Two small cameras look out of a tilting ball under a drone; this is the ball's front. Datum: ball centre, x along the view, y along the tilt axis.

- The rear half of the ball ends at x = 8. It is a 54 mm sphere, cut flat at y = ±19, with 1.7 mm pilot holes at (y, z) = (14.5, 11) and (-14.5, -11).
- Daylight camera: 19 × 19 × 14 mm at z = 10.5. Thermal camera: 21 × 21 × 11 mm at z = -10.5. Front faces at x = 9; lenses 12 mm in diameter and 11 mm long.
- Both cameras must keep their aim relative to each other.
- The fork round the ball leaves a radius of 28.5 mm, and 20 mm beside one flat. On the other flat, at y = 19, lies the tilt motor's rotor, 28 mm in diameter about the tilt axis. It is screwed to the rear half, and stays there when the front comes off.
- Turns through 120°; flight loads to 4 g.
- Spray and dust, -10 to +40 °C. Stray light must not reach the lenses.
- 20 a year.

To keep their aim, both cameras are fixed to this one piece and come away with it. Each lens sits in a 12.6 mm hole through a 14.8 mm collar, and the camera's front face is glued to the collar's end at x = 9. The lenses end at x = 20, at least 1 mm inside the sphere, so a knock meets the shell first. The holes leave 0.3 mm round each lens. Sintering can take 0.2 mm off a hole's diameter and paint another 0.1 mm: a 12.2 mm hole could shrink to 11.9 mm, and then the lens wouldn't go in. These keep 12.3 mm.

The cap continues the 54 mm sphere and its flat at y = -19 from x = 8, which keeps 1.5 mm from the fork's bridge. The round wall is 1.5 mm and that flat side 2 mm. The other flat is set back to y = 18.6, which leaves 1.6 mm of wall. At y = 19 it would touch the motor's rotor, which reaches to x = 14, and have no room for sintering error or paint: the cap might not slide on past it.

Two 6.4 mm bosses take 2.2 × 9.5 mm screws. The heads sit at x = 12, sunk below the surface, and the threads go 5.5 mm into the rear half. The joint at x = 8 is a plain butt joint, through which spray and dust could creep in to the backs of the cameras. So I seal it with a thin bead of neutral-cure silicone round the rim and round both screw holes each time the cap goes on. That alone won't keep them dry: the rear half is also open at two 4.4 mm screwdriver holes in its flat at y = -19, and at the 5 mm hole where the leads come in from the motor's hollow shaft. I ask the rear half's designer to have these closed with silicone too: the screwdriver holes flush, since the fork passes 1 mm from them, and the leads' hole from inside.

I print it in PA12 with the lens holes upright in the powder, so that they come out round. Black paint cuts reflections.

The model, in build123d:

```python
"""Camera cap."""

from build123d import *

LENS_GAP, ROTOR_GAP = 0.3, 0.4  # room for sintering error and paint, round each lens and beside the tilt motor's rotor
BALL_R, BALL_HALF, BALL_WALL, BALL_SPLIT = 27, 19, 1.5, 8
LENS_D, LENS_Z, CAMERA_FACE, CAP_SCREWS = 12, 10.5, 9, [(14.5, 11), (-14.5, -11)]
FAR = 400


def shifted(plane, x=0, y=0, z=0):
    return Plane(plane.from_local_coords((x, y, z)), plane.x_dir, plane.z_dir)


def rod(d, z0, z1, on=Plane.XY, x=0, y=0):
    return Solid.make_cylinder(d / 2, z1 - z0, shifted(on, x, y, z0))


def block(x, y, z, on=Plane.XY):
    return Solid.make_box(x[1] - x[0], y[1] - y[0], z[1] - z[0], shifted(on, x[0], y[0], z[0]))


def about(size, middle=0):
    return middle - size / 2, middle + size / 2


def ball(x0, x1, inside, holes):
    """The part of the camera ball between two planes; inside: its bosses."""
    with BuildPart() as room:
        Sphere(BALL_R - BALL_WALL, rotation=(90, 0, 90))
        add(block(about(FAR), about(2 * (BALL_HALF - 2)), about(FAR)), mode=Mode.INTERSECT)
        add(inside, mode=Mode.SUBTRACT)
    with BuildPart() as shell:
        Sphere(BALL_R, rotation=(90, 0, 90))
        add(block((x0, x1), about(2 * BALL_HALF), about(FAR)), mode=Mode.INTERSECT)
        add([room.part, *holes], mode=Mode.SUBTRACT)
    return shell.part


inside = [*(rod(LENS_D + 2 * LENS_GAP + 2.2, CAMERA_FACE, BALL_R, Plane.YZ, 0, z) for z in about(2 * LENS_Z)), *(rod(6.4, BALL_SPLIT - 1, BALL_R, Plane.YZ, y, z) for y, z in CAP_SCREWS)]
holes = [rod(LENS_D + 2 * LENS_GAP, 0, BALL_R + 1, Plane.YZ, 0, z) for z in about(2 * LENS_Z)]
holes += [rod(d, x, BALL_R + 1, Plane.YZ, y, z) for y, z in CAP_SCREWS for d, x in ((2.5, 0), (4.6, BALL_SPLIT + 4))]
holes.append(block((0, FAR), (BALL_HALF - ROTOR_GAP, FAR), about(FAR)))  # sets the flat back from the rotor

result = ball(BALL_SPLIT, FAR, inside, holes)
```
